A jewellery box's lid needs its front wall, which frames a decorative panel and anchors the lock; 1,500 a year, for heated homes. Taking the outer face and the seam below as datum, it meets the lid's ends in corners 190.5 mm apart, each with a spline 5 mm square and 15 tall, centred 5 mm inside both outer faces and 15.55 up. The 4 mm panel has its show face 32 mm up, to be guarded from knocks, and its edge 4.5 mm from the outer face. The body's lip rises 2.5 mm, from 4.6 mm inwards. A 0.8 mm lock plate lies outside, with 1.4 mm nails, 6.2 deep, at ±17, 10 up. Its post takes M2 × 12 countersunk screws from inside, 7 and 13 up at the middle, and needs 3 mm of thread; a 20 N pull towards the body acts 6 mm out from the plate. The carton leaves 44 mm above the seam.

The screws set the thickness. An M2 × 12 passes the wall and the 0.8 mm plate and must still enter the post by 3 mm, so the wall can be 8.2 mm at most. I take 8, which gives 3.2 mm of thread. The pull pries with 20 × 6 = 120 N·mm. Even if only the 6 mm between the screws resisted it, that is 20 N on a screw, whose head sits in a countersink in the inner face, over solid wood.

The wall is rosewood, sawn, routed, stained and lacquered. It is 35 mm tall, so the frame stands 3 mm above the panel and takes the knocks. Its top edges are rounded, R2 outside and R3 inside.

The panel groove is 4 mm deep, which leaves the panel 0.5 mm of room. At the bottom a rebate 4 mm wide and 3.1 high clears the body's lip by 0.6 mm. Groove and rebate run the full length and end in the mitres. Nail pilots are 1.1 mm, so the nails grip.

The model, in OpenSCAD:

```openscad
// Lid front.

$fn = 96;

LENGTH = 190.5;
WALL = 8;
LID_H = 35;
OUTER_R = 2;
INNER_R = 3;
PANEL_SUNK = 3;
GLUE = 0.1;  // glue line
LIP_W = 3.4;
LIP_H = 2.5;
LIP_PLAY = 0.6;
PANEL_T = 4;
GROOVE_DEPTH = 4;
// square, hidden in each mitre
SPLINE_T = 5;
SPLINE_H = 15;
SPLINE_IN = 5;
SLOT_R = 1.5;
GROOVE_W = PANEL_T + GLUE;
REBATE_W = LIP_W + LIP_PLAY;
REBATE_H = LIP_H + LIP_PLAY;
SLOT_H = SPLINE_H + 2 * SLOT_R;
SLOT_W = SPLINE_T + GLUE;
SLOT_DEPTH = WALL - SPLINE_IN + SLOT_W / 2;
PANEL_Z = LID_H - PANEL_SUNK - PANEL_T;
LID_SPLINE_Z = (REBATE_H + PANEL_Z) / 2;
PIN_PILOT = 1.1;
PILOT_DEPTH = 6;
PLATE_PINS = [[-17, 10], [17, 10]];
SCREW_HEAD = 4.5;
SCREW_HOLE = 2.2;
SCREW_Z = [7, 13];
LID_SCREWS = [for (z = SCREW_Z) [0, z]];

EPS = 0.01;

// Quarter arc, counterclockwise from angle start.
function quarter(centre, r, start, steps = $fn / 4) =
    [for (i = [0 : steps])
        let (a = start + 90 * i / steps)
        centre + r * [cos(a), sin(a)]];

// Places on a wall's outer face, y = 0, with z into the wall.
module outside(holes) {
    for (p = holes)
        translate([p[0], 0, p[1]])
            rotate([-90, 0, 0])
                children();
}

// Places on a wall's inner face, with z into the wall.
module inside(holes) {
    for (p = holes)
        translate([p[0], WALL, p[1]])
            rotate([90, 0, 0])
                children();
}

module lid_section() {
    groove_top = PANEL_Z + PANEL_T;
    polygon(concat(
        [
            [0, 0],
            [WALL - REBATE_W, 0],
            [WALL - REBATE_W, REBATE_H],
            [WALL, REBATE_H],
            [WALL, groove_top - GROOVE_W],
            [WALL - GROOVE_DEPTH, groove_top - GROOVE_W],
            [WALL - GROOVE_DEPTH, groove_top]
        ],
        // the inner rounding starts at the groove
        quarter([WALL - INNER_R, LID_H - INNER_R], INNER_R, 0),
        quarter([OUTER_R, LID_H - OUTER_R], OUTER_R, 90)
    ));
}

// plan of the wall, mitred at both ends
module mitres() {
    translate([0, 0, -EPS])
        linear_extrude(LID_H + 2 * EPS)
            polygon([
                [-LENGTH / 2 - EPS, -EPS],
                [LENGTH / 2 + EPS, -EPS],
                [LENGTH / 2 - WALL - EPS, WALL + EPS],
                [-LENGTH / 2 + WALL + EPS, WALL + EPS]
            ]);
}

module slots() {
    slot_x = LENGTH / 2 - SPLINE_IN + SLOT_W / 2;
    for (x = [-slot_x, slot_x])
        translate([x, WALL, LID_SPLINE_Z])
            rotate([90, 0, 0])
                linear_extrude(2 * SLOT_DEPTH, center = true)
                    offset(r = SLOT_R)
                        square([2 * (SLOT_W - SLOT_R), SLOT_H - 2 * SLOT_R], center = true);
}

module pin_pilot() {
    translate([0, 0, -EPS])
        cylinder(d = PIN_PILOT, h = PILOT_DEPTH + EPS);
}

// Through hole with a 90 degree countersink.
module screw_hole() {
    translate([0, 0, -EPS]) {
        cylinder(d = SCREW_HOLE, h = WALL + 2 * EPS);
        cylinder(r1 = SCREW_HEAD / 2 + EPS, r2 = 0, h = SCREW_HEAD / 2 + EPS);
    }
}

difference() {
    intersection() {
        rotate([90, 0, 90])
            linear_extrude(LENGTH + 2, center = true)
                lid_section();
        mitres();
    }
    slots();
    outside(PLATE_PINS) pin_pilot();
    inside(LID_SCREWS) screw_hole();
}
```
